- Floor of a laser head, 245 x 70 mm. Everything mounts on it.
- Datum: x back from the nose, y from centre, z from the underside.
- M3 screws from below, seats at z 7:
  - cover: x 60, 100, 230; y ±28
  - tube carriers: x 98, 184; y -5, 16; key access at y 7
  - power module: x 119, 169; y -20
  - ballast: 80, -17.5
- The same, seats at z 10, for x below 47.5:
  - cap: x 3; y -20, 5, 20; and x 42; y ±28.5
  - optics: (42, -14), (42, 10), (23.5, -2)
- M3 screws from above: board (194, -20), (205, 20), (236, ±20); earth tag (96, -18); wire anchors x 86, 129, 172; y 21.
- Below: yoke, M3, x 15.5, 32.5; y ±22.5. Tail, M4, x 225, 238; y 0.
- Rear panel: M3, y ±12, z 3.5.
- A hand presses 50 N on the rear.
- 200 a year, in dusty rooms.

The seats give two levels: a 7 mm floor and, under the nose, a 10 mm deck. Both are milled in one piece of 6061 plate, so optics and tube share one reference, and the part is then anodised. Anodising insulates, so the earth tag's thread and a spot 8 mm across round it on the floor's upper face must be masked and stay bare metal; otherwise the housing may not be earthed.

Screws that come up from below sit in 6 mm counterbores. These are 4 mm deep in the floor and 7 mm in the deck, so 3 mm of metal lies over every head and one length of screw serves both levels.

The yoke's threads are blind, 6.5 mm deep with the drill stopping at 8 mm, so 2 mm of deck closes them against dust. Threads for the board, the earth tag, the anchors and the tail go through the floor, which gives them its full 7 mm. The panel's threads enter the rear edge at mid-thickness. The nose and its lower edge are rounded to 6 mm.

The model, in build123d:

```python
"""Chassis. The origin is the brief's, but x runs forward here, so the brief's x values are negative."""

from build123d import *

PITCH = {2.5: 0.45, 3: 0.5, 4: 0.7, 5: 0.8, 8: 1.25, 9.525: 1.5875, 10: 1.5}
CLEAR = {2.5: 2.7, 3: 3.4, 4: 4.5}
CBORE = {2.5: 4.8, 3: 6, 4: 7.5}
TAP_DEPTH = 7
HEAD_L = 245
HEAD_W = 70
ROUND, SIDE_LEDGE, TOP_LEDGE = 6, 0.5, 1
CREASE = ROUND + TOP_LEDGE
SIDE = HEAD_W / 2
FLAT = SIDE - SIDE_LEDGE - ROUND
CAP_L, DECK_T = 47.5, 10
BEAM_Y = 7
PANEL_SCREWS = [(y, CREASE / 2) for y in (-12, 12)]
TUBE_X = -141
CARRIER_X = (TUBE_X - 43, TUBE_X + 43)
CARRIER_SCREW_Y = (BEAM_Y - 12, BEAM_Y + 9)
BALLAST_AT = (-80, -17.5, 52)
SUPPLY_X = -144
SUPPLY_Y = -20
SUPPLY_HOLES = (-25, 25)
BOND_AT = (-96, -18)
CONTROL_X = -215
CONTROL_HOLES = [(-21, -20), (-21, 20), (21, -20), (10, 20)]  # a key reaches each past the tube
OPTICS_X = -15.5
OPTICS_SCREWS = [(-26.5, -14), (-26.5, 10), (-8, -2)]
LOOM_Y = 21
ANCHOR_FIRST = -165
ANCHOR_PITCH = 43
ANCHOR_TAB = 7
ANCHOR_X = [ANCHOR_FIRST + k * ANCHOR_PITCH for k in range(3)]
PIVOT_X = -24
YOKE_SCREWS = [(x, y) for x in (-8.5, 8.5) for y in (-22.5, 22.5)]
YOKE_TAP = 6.5
LIFT_X = -276
TAIL_SCREWS = [(38, 0), (51, 0)]
FLOOR_SINK, DECK_SINK = CREASE - 3, DECK_T - 3
COVER_SCREWS = [(x, y) for x in (-230, -100, -60) for y in (-28, 28)]
CAP_SCREWS = [(-3, -20), (-3, 5), (-3, 20), (-42, -28.5), (-42, 28.5)]
CARRIER_SCREWS = [(x, y) for x in CARRIER_X for y in CARRIER_SCREW_Y]
CENTRING_PORTS = [(x, BEAM_Y) for x in CARRIER_X]  # for the key of the lower centring screws
SUPPLY_SCREWS = [(SUPPLY_X + x, SUPPLY_Y) for x in SUPPLY_HOLES]
FLOOR_SCREWS = CARRIER_SCREWS + SUPPLY_SCREWS + [BALLAST_AT[:2]] + COVER_SCREWS
ANCHOR_SCREWS = [(x - ANCHOR_TAB, LOOM_Y) for x in ANCHOR_X]


def moved(places, dx, dy=0):
    return [(x + dx, y + dy, *r) for x, y, *r in places]


def both_sides(half):
    """Corners (x, y, radius) on the near side, and back along the far side."""
    return half + [(x, -y, *r) for x, y, *r in reversed(half)]


def oblong(x0, y0, x1, y1, r=0):
    return [(x0, y0, r), (x1, y0, r), (x1, y1, r), (x0, y1, r)]


DECK_SCREWS = moved(OPTICS_SCREWS, OPTICS_X) + CAP_SCREWS
NOSE = [(-CREASE, -SIDE), (-CREASE, SIDE_LEDGE - SIDE), (-TOP_LEDGE, SIDE_LEDGE - SIDE, ROUND), (-TOP_LEDGE, -FLAT), (0, -FLAT)]
SHOULDER = [(-y, x, *r) for x, y, *r in both_sides(NOSE)]  # the same rounds in y and z; turned over below, they run along the long lower edges


def profile(corners):
    """A face from its corners (u, v) or (u, v, radius)."""
    with BuildSketch(mode=Mode.PRIVATE) as sketch:
        Polygon(*[c[:2] for c in corners], align=None)
        for u, v, r in [c for c in corners if len(c) > 2 and c[2]]:
            fillet(sketch.vertices().sort_by_distance((u, v, 0))[0], r)
    return sketch.sketch


def prism(corners, plane, amount, mode=Mode.ADD):
    extrude(plane * profile(corners), amount, dir=plane.z_dir, mode=mode)


def holes(places, way, d, depth):
    """Flat-bottomed holes that start at the places and go that way."""
    with Locations(*[Plane(p, z_dir=way) for p in places]):
        Cylinder(d / 2, depth, align=STANDING, mode=Mode.SUBTRACT)


def tapped(places, way, d, depth=TAP_DEPTH):
    """Blind threads, drilled three pitches deeper."""
    holes(places, way, d, depth)
    holes(places, way, d - PITCH[d], depth + 3 * PITCH[d])


def at_z(places, z):
    return [(x, y, z) for x, y in places]


STANDING = (Align.CENTER, Align.CENTER, Align.MIN)
UP = (0, 0, 1)
FRONT = (1, 0, 0)

with BuildPart() as part:
    prism(both_sides([(-HEAD_L, -SIDE), *NOSE]), Plane.XY, DECK_T)
    prism([(-SIDE, DECK_T), *[(-y, -z, *r) for y, z, *r in SHOULDER], (SIDE, DECK_T)], Plane.YZ, -HEAD_L, Mode.INTERSECT)
    chin = [(-CREASE, 0), (0, 0), (0, CREASE), (-TOP_LEDGE, CREASE), (-TOP_LEDGE, TOP_LEDGE, ROUND), (-CREASE, TOP_LEDGE)]
    prism(chin, Plane.XZ.offset(-SIDE), HEAD_W, Mode.SUBTRACT)
    prism(oblong(-HEAD_L, -SIDE, -CAP_L, SIDE), Plane.XY.offset(CREASE), DECK_T, Mode.SUBTRACT)
    holes(at_z(FLOOR_SCREWS + DECK_SCREWS + CENTRING_PORTS, 0), UP, CLEAR[3], DECK_T)
    holes(at_z(FLOOR_SCREWS, 0), UP, CBORE[3], FLOOR_SINK)
    holes(at_z(DECK_SCREWS, 0), UP, CBORE[3], DECK_SINK)
    holes(at_z([*moved(CONTROL_HOLES, CONTROL_X), BOND_AT, *ANCHOR_SCREWS], 0), UP, 3, CREASE)
    holes(at_z(moved(TAIL_SCREWS, LIFT_X), 0), UP, 4, CREASE)
    tapped(at_z(moved(YOKE_SCREWS, PIVOT_X), 0), UP, 3, YOKE_TAP)
    tapped([(-HEAD_L, y, z) for y, z in PANEL_SCREWS], FRONT, 3)

result = part.part
```
